Mounting plate for a vending machine's electrics, 200 a year; wired on the bench, then fitted through a door opening 600 wide and 1,120 high.

- Datum: middle of the plate's lower edge; u across, v up. Two rails behind it have M4 nuts at u ±278, v 60, 500 and 940.
- 230 V parts: induction board 190 x 100, two supplies 115 x 215, one 97 x 129, three relays 45 x 62, time switch 75 x 125, contactor 45 x 90, fuse block 36 x 70.
- These go under one insulating cover, 444 x 500, on four M4 posts spaced 424 x 474.
- Low voltage: eight stepper drivers 110 x 26, head driver 30 x 110, boards of 140 x 170, 130 x 110 and 115 x 85, and two of 60 x 118.
- All units take M3 screws, from the front only. Boards stand on four M3 spacers, one in each corner, 5 from both edges; every other unit has two holes on its longer centre line, 5 from the ends. Wiring ducts are 40 wide.
- About 8 kg in all. Every metal case must be earthed through the plate.

The plate has to carry 8 kg, take screws from the front and conduct. I use 3 mm galvanised steel, laser-cut and drilled in a jig. Zinc stays bare and conducts, so metal cases and the earth screw touch the plate directly; paint would have to be scraped off at every one.

Three millimetres gives an M3 screw six turns of thread, so no unit needs a nut behind the plate.

At 580 × 1,000 mm it passes the opening with 20 mm to spare in width. The six fixing holes lie 12 mm from the side edges, outside the ducts.

All 230 V parts are in the lower half, so one cover centred at v 276 spans them. The small head driver also fits there. Stepper drivers and low-voltage boards start at v 580, with the drivers in one column at 31 mm pitch, which leaves 5 mm between them for air. The gap between the two groups takes a cross duct.

The model, in CadQuery:

```python
"""Control panel."""

import cadquery as cq

PLATE = 3
CLEAR = {2.5: 2.9, 3: 3.4, 4: 4.5, 5: 5.5, 6: 6.6, 8: 9}
BOARD_PLATE = (580, 1000)
BOARD_SCREWS = [(u, v) for u in (-278, 278) for v in (60, 500, 940)]
BOARD_EARTH_AT = (150, 30)
PCB_MARGIN = 5
SLOT_PITCH = 31
PCBS = {"Main board": ((140, 170), [(148, 665)]), "Relay board": ((115, 85), [(-8, 900)]), "Terminal board": ((60, 118), [(-175, 655.5), (-175, 779.5)]),
        "Computer board": ((130, 110), [(148, 850)]), "Induction board": ((190, 100), [(10, 150)])}
UNITS = {"Stepper driver": ((110, 26, 70), [(-8, 609 + SLOT_PITCH * k) for k in range(8)]), "Large supply": ((115, 215, 30), [(-155, 392), (-30, 392)]),
         "Small supply": ((97, 129, 30), [(95, 435)]), "Head driver": ((30, 110, 65), [(190, 435)]), "Solid-state relay": ((45, 62, 25), [(75 + 52 * k, 312) for k in range(3)]),
         "Time switch": ((75, 125, 50), [(-160, 130)]), "Contactor": ((45, 90, 66), [(170, 140)]), "Fuse block": ((36, 70, 60), [(124, 140)])}
MAINS_COVER_AT = (0, 276)
MAINS_POSTS = (424, 474)


def corners(w, h, at=(0, 0)):
    return [(at[0] + i * w / 2, at[1] + j * h / 2) for i, j in ((-1, -1), (1, 1), (1, -1), (-1, 1))]


def row(at, step, count):
    """Evenly spaced points, centred on one."""
    return [(at[0] + (k - (count - 1) / 2) * step[0], at[1] + (k - (count - 1) / 2) * step[1]) for k in range(count)]


COVER_POSTS = corners(*MAINS_POSTS, MAINS_COVER_AT)


def pcb_holes(name, at=(0, 0)):
    (w, h), _ = PCBS[name]
    return corners(w - 2 * PCB_MARGIN, h - 2 * PCB_MARGIN, at)


def unit_holes(name, at=(0, 0)):
    (w, h, _), _ = UNITS[name]
    return row(at, (w - 10, 0) if w > h else (0, h - 10), 2)


SPACERS = [p for name, (_, places) in PCBS.items() for at in places for p in pcb_holes(name, at)]
UNIT_SCREWS = [p for name, (_, places) in UNITS.items() for at in places for p in unit_holes(name, at)]

panel = (
    cq.Workplane("XY")
    .box(*BOARD_PLATE, PLATE, centered=(True, False, False))
    .translate((0, 0, -PLATE))
    .edges("|Z")
    .fillet(5)
)
panel = panel.pushPoints([*BOARD_SCREWS, BOARD_EARTH_AT]).hole(CLEAR[4])
panel = panel.pushPoints(SPACERS + UNIT_SCREWS).hole(3)
panel = panel.pushPoints(COVER_POSTS).hole(4)

result = panel
```
